- Half of a clamp that holds four pressure cases side by side, low in an underwater vehicle. Lower and upper halves form a pair; two pairs, so four pieces a year.
- Datum: the plane of the cases' axes, midway along the row.
- Cases: anodised tubes at ±155 and ±465 mm. Each has a groove 41 mm wide and 275 mm in diameter for the clamp to lie in.
- The lower half rests on three beams, 80 mm wide, at -620, 0 and +620, with their tops 170 mm below the datum.
- M10 studs rise through both halves at -620, 0 and +620. One more, at -310 or +310 depending on which way the piece lies, holds a float.
- Load: 0.64 kN on each seat at rest, 1.43 kN in a hard lift. The float hangs another 0.14 kN on its stud at rest, 0.31 kN in that lift.
- Sea water; the tubes' coating must not be scratched.

The tubes' anodising is their protection, so the clamp is plastic. Acetal takes up little water and can be routed from sheet planed to 40 mm. That thickness drops into the 41 mm groove and stops the tube from sliding endwise.

Each piece is 1,290 mm long with four half-round seats of 275 mm. It stops 2 mm short of the tubes' axes, so a pair closes on the tubes with a 4 mm gap and the nuts really clamp. Five 13.5 mm holes run down through the webs. One is spare, but it lets the same piece lie either way round, above or below.

The weak section is the 32.5 mm left under each tube. If the lower half alone carries the load over three beams, the bending stress there is 10 MPa at rest and about 23 MPa in the hardest lift, before the float's weight is added. The two seats beside the float's stud share its 0.31 kN, which adds 3 MPa. HDPE yields near 25 MPa, so at about 26 MPa it would be too weak. Acetal yields above 60 MPa, over twice that stress. The clamp still needs a load test.

Acetal costs some weight. A piece is 5.5 kg, and still 1.5 kg in the sea, where one of HDPE would lift 0.3 kg. For the four pieces that makes 7 kg, and the designer of the vehicle's floats is asked to add as much lift.

The part in FreeCAD (millimetres):

```python
"""Case cradle."""

import FreeCAD as App
import Part
from FreeCAD import Vector

BEAM_H = 60
LOW_Z, LOW_BEAMS = 90, (500, 1585, 2205, 2825)
LOW_TOP = LOW_Z + BEAM_H / 2
CASE_Z = 290
CASE_PITCH = 310
CRADLE_T = 40  # acetal sheet; HDPE would yield under the tubes
CRADLE_GAP = 2
CRADLE_D = 275
CLEAR = {3: 3.4, 4: 4.5, 5: 5.5, 6: 6.6, 8: 9, 10: 11, 12: 13.5, 16: 17.5}
Y = Vector(0, 1, 0)
Z = Vector(0, 0, 1)


def rods(d, length, points, way=Z):
    return [Part.makeCylinder(d / 2, length, Vector(*p), way) for p in points]


first, last, top = LOW_BEAMS[1], LOW_BEAMS[3], CASE_Z - LOW_TOP
width = last - first + 50

cradle = Part.makeBox(width, top - CRADLE_GAP, CRADLE_T, Vector(-width / 2, -top, -CRADLE_T / 2))
cradle = cradle.makeFillet(5, [e for e in cradle.Edges if e.BoundBox.ZLength > CRADLE_T / 2])
cradle = cradle.cut(rods(CRADLE_D, CRADLE_T, [((k - 1.5) * CASE_PITCH, 0, -CRADLE_T / 2) for k in range(4)]))
cradle = cradle.cut(rods(CLEAR[12], top, [(k * CASE_PITCH, -top, 0) for k in range(-2, 3)], Y))

result = cradle
Part.show(result)
```
